Please design the panel that closes the rear end of a wheeled therapy cart. Measure z from the floor and y rearward from the cart's origin, with x = 0 on the centreline.

The cart's outline is fixed: each side lies 164 mm out at y = 0 and spreads by 1° toward the rear; the end face is at y = 445, with 140 mm corner radii. The chassis top is at z = 112 and the hood's underside at z = 620. The side doors end at y = 281.5. Welded posts offer M4 threads on both sides at y = 292, z = 162 and 570.

On the end face, centred, it carries a C14 mains inlet at z = 400 (cut-out 28 × 48, M3 screws 40 apart, flange 50 wide) and an M25 hose elbow at z = 540. It needs a protective earth with an M4 screw. Indoors, wiped daily, knocked now and then. 100 a year.

The panel carries only its fittings and the odd knock, so 1.5 mm aluminium 5052-H32 is enough. It is cut flat by laser with every opening in it, then rolled at the two 140 mm corners. That needs no tool of its own, which suits 100 a year.

Between the corners about 59 mm of the end face stays flat, so the inlet's 50 mm flange seats fully. The skirt runs from z = 113 to 619, 1 mm clear of chassis and hood, and starts at y = 282.5, 1 mm behind the doors.

The posts are welded and won't stand exactly true, so their four M4 screws get 5.5 mm holes. The elbow's hole is 25.5 mm. A 4.5 mm hole for the earth screw lies at z = 345, close under the inlet, which keeps the earth lead short. The skirt is powder-coated, with the earth's seat masked so that it makes contact with bare metal.

The model, in FreeCAD:

```python
"""Rear skirt."""

import math
import FreeCAD as App
import Part
from FreeCAD import Vector

CLEARANCE = {2: 2.4, 2.5: 2.9, 3: 3.4, 4: 4.5, 5: 5.5, 6: 6.6, 8: 9}
WIDE_HOLE = {4: 5.5, 5: 6.6}  # for screws into the welded frame and the moulded hood
GAP = 0.5

CART_REAR, CART_HALF, CART_TAPER, REAR_R = 445, 164, 1, 140
SEAM = 620
CASTOR_H = 100
CHASSIS_T = 12
CHASSIS_TOP = CASTOR_H + CHASSIS_T
SKIRT_T = 1.5
POST_YS = (-254, 282)
SKIRT_SCREW_Y = 10
SKIRT_BOTTOM, SKIRT_TOP, SKIRT_SCREW_ZS = CHASSIS_TOP + 1, SEAM - 1, (CHASSIS_TOP + 50, SEAM - 50)
INLET_Z = 400
INLET_CUTOUT = (28, 48)
INLET_SCREW_X = 20
BULKHEAD_Z = 540
ELBOW_M = 25


def half_width(y):
    return CART_HALF + y * math.tan(math.radians(CART_TAPER))


def on_side(side, y, z):
    """A place on the cart's right (1) or left (-1) side, with its outward direction."""
    taper = math.radians(CART_TAPER)
    return Vector(side * half_width(y), y, z), Vector(side * math.cos(taper), -math.sin(taper), 0)


def on_rear(x, z):
    """A place on the cart's rear, with its outward direction."""
    return Vector(x, CART_REAR, z), Vector(0, 1, 0)


REAR_SKIRT_HOLES = [on_side(side, POST_YS[1] + SKIRT_SCREW_Y, z) for side in (1, -1) for z in SKIRT_SCREW_ZS]
INLET_HOLES = [on_rear(side * INLET_SCREW_X, INLET_Z) for side in (1, -1)]
REAR_EARTH = on_rear(0, INLET_Z - 55)


def drill(shape, places, diameter, depth, above=1):
    """Plain holes."""
    tools = [Part.makeCylinder(diameter / 2, depth + above, point - outward * depth, outward) for point, outward in places]
    return shape.cut(tools)


def cart_block(y0, inset=0):
    """The cart's plan from y0 to the rear, over the height of the skirt."""
    y1 = CART_REAR - inset
    corners = [Vector(side * (half_width(y) - inset), y, SKIRT_BOTTOM) for side, y in ((1, y0), (1, y1), (-1, y1), (-1, y0))]
    block = Part.Face(Part.makePolygon(corners + corners[:1])).extrude(Vector(0, 0, SKIRT_TOP - SKIRT_BOTTOM))
    # the two upright edges at the rear
    edges = [e for e in block.Edges if e.CenterOfMass.y > y1 - 0.1 and abs(e.CenterOfMass.x) > 1]
    return block.makeFillet(REAR_R - inset, edges)


def skirt(y0, holes, earth):
    part = cart_block(y0).cut(cart_block(y0 - 1, SKIRT_T))
    part = drill(part, holes, WIDE_HOLE[4], SKIRT_T + 1)
    return drill(part, [earth], CLEARANCE[4], SKIRT_T + 1)


part = skirt(POST_YS[1] + GAP, REAR_SKIRT_HOLES, REAR_EARTH)
part = drill(part, [on_rear(0, BULKHEAD_Z)], ELBOW_M + 0.5, SKIRT_T + 1)
part = drill(part, INLET_HOLES, CLEARANCE[3], SKIRT_T + 1)

# IEC 60320 C14 inlet with fuse and switch
width, height = INLET_CUTOUT
inlet = Part.makeBox(width, 2 * SKIRT_T + 1, height, Vector(-width / 2, CART_REAR - 2 * SKIRT_T, INLET_Z - height / 2))
inlet = inlet.makeFillet(2, [e for e in inlet.Edges if e.BoundBox.YLength > 1])
part = part.cut(inlet)

result = part.removeSplitter()
Part.show(result)
```
